- Joins an arm's upper tube to its shoulder casting.
- Datum: the casting's mouth, distances outward along the tube.
- Casting: bore 104 mm, 25 mm deep, neck 120 mm outside. Ten countersunk M5 screws enter radially at −12 mm.
- Tube: aluminium, 102 x 4 mm, its end turned to 101.5 mm over 55 mm. It starts at +6 mm and is bonded in. Two 6 mm pins cross the joint 18 mm from the tube's end.
- Load: 350 N m of bending, 1,000 N m at peak, with about 50 N m of twist.
- The tube goes into the casting with its collar already on.
- Outdoors, 0 to 40 °C; 20 a year.

Bending has to pass from a thin tube into a casting without a hard step. I turn the collar from 6061-T6, the same kind of metal as the tube, so both grow alike with heat under the glue.

The socket is 101.7 mm, which leaves 0.1 mm all round for epoxy, and holds 54 mm of tube. At peak the bond sees about 1,000,000 / (π × 50.8² × 54) = 2.3 MPa. The two pins clock the tube and back the bond up.

Outside, the collar steps down from 116 to 113, 110 and 107 mm. The wall ends at under 3 mm, so stiffness fades out along the tube. Two 2 mm grooves run round it.

The spigot is 103.9 mm across and 24 mm long. Its bore is 84 mm, which leaves 10 mm of wall for ten M5 threads. The screws back up the retaining compound, which fills the spigot's 0.1 mm of play and carries the bending. A step at the outer end of the 84 mm bore stops the tube at 6 mm.

CAD program (OpenSCAD, mm):

```openscad
/* Shoulder collar. */

$fn = 96;
TURNED_FN = 360;
eps = 0.1;

SLIP = 0.04;        // play of a pilot, on the diameter
WIDE_SLIP = 0.1;    // of a wide or slotted one
GLUE_GAP = 0.2;     // and of a bonded seat

NECK_BORE = 104;
SPIGOT = 24;
SPIGOT_SCREWS = 10;
UPPER_D = 102;
SKIM = 0.5;
UPPER_SEAT = UPPER_D - SKIM;
COLLAR_LEN = 60;
COLLAR_STOP = 6;
PIN_D = 6;
PIN_AT = 18;

COLLAR_BAND = 113;
COLLAR_GROOVE = 2;                          // the grooves' width
COLLAR_GROOVES = [[111, 29], [108, 43]];    // each one's floor and place

// Corners (r, z); a third number chamfers that corner.
SHOULDER_COLLAR = [
    [42, -SPIGOT, 0.5],
    [(NECK_BORE - WIDE_SLIP) / 2, -SPIGOT, 1],
    [(NECK_BORE - WIDE_SLIP) / 2, 0],
    [58, 0, 0.5],
    [58, 14, 1],
    [COLLAR_BAND / 2, 14],
    [COLLAR_BAND / 2, 34, 1],
    [55, 34],
    [55, 48, 1],
    [53.5, 48],
    [53.5, COLLAR_LEN, 1],
    [(UPPER_SEAT + GLUE_GAP) / 2, COLLAR_LEN, 0.5],
    [(UPPER_SEAT + GLUE_GAP) / 2, COLLAR_STOP],
    [42, COLLAR_STOP]
];

function xy(p) = [p[0], p[1]];

// The point at a distance from p towards q.
function toward(p, q, distance) = p + (q - p) * distance / norm(q - p);

function chamfered(points) = let (n = len(points)) [
    for (i = [0 : n - 1])
        let (
            here = xy(points[i]),
            before = xy(points[(i + n - 1) % n]),
            after = xy(points[(i + 1) % n]),
            c = len(points[i]) > 2 ? points[i][2] : 0
        )
        each (c > 0 ? [toward(here, before, c), toward(here, after, c)] : [here])
];

// Radial holes, drilled inwards from radius r.
module radial_holes(z, r, count, start, d, depth) {
    for (k = [0 : count - 1])
        rotate([0, 0, start + k * 360 / count])
            translate([r - depth, 0, z])
                rotate([0, 90, 0])
                    cylinder(d = d, h = depth + eps);
}

module collar_profile() {
    difference() {
        polygon(chamfered(SHOULDER_COLLAR));
        for (groove = COLLAR_GROOVES)
            translate([groove[0] / 2, groove[1]])
                square([COLLAR_BAND / 2, COLLAR_GROOVE]);
    }
}

module shoulder_collar() {
    difference() {
        rotate_extrude($fn = TURNED_FN)
            collar_profile();

        // spigot screws
        radial_holes(-SPIGOT / 2, (NECK_BORE - SLIP) / 2, SPIGOT_SCREWS, 18, 5, 10.5);

        // pins
        radial_holes(COLLAR_STOP + PIN_AT, COLLAR_BAND / 2, 2, 90, PIN_D, 6 + 0.5);
    }
}

shoulder_collar();
```
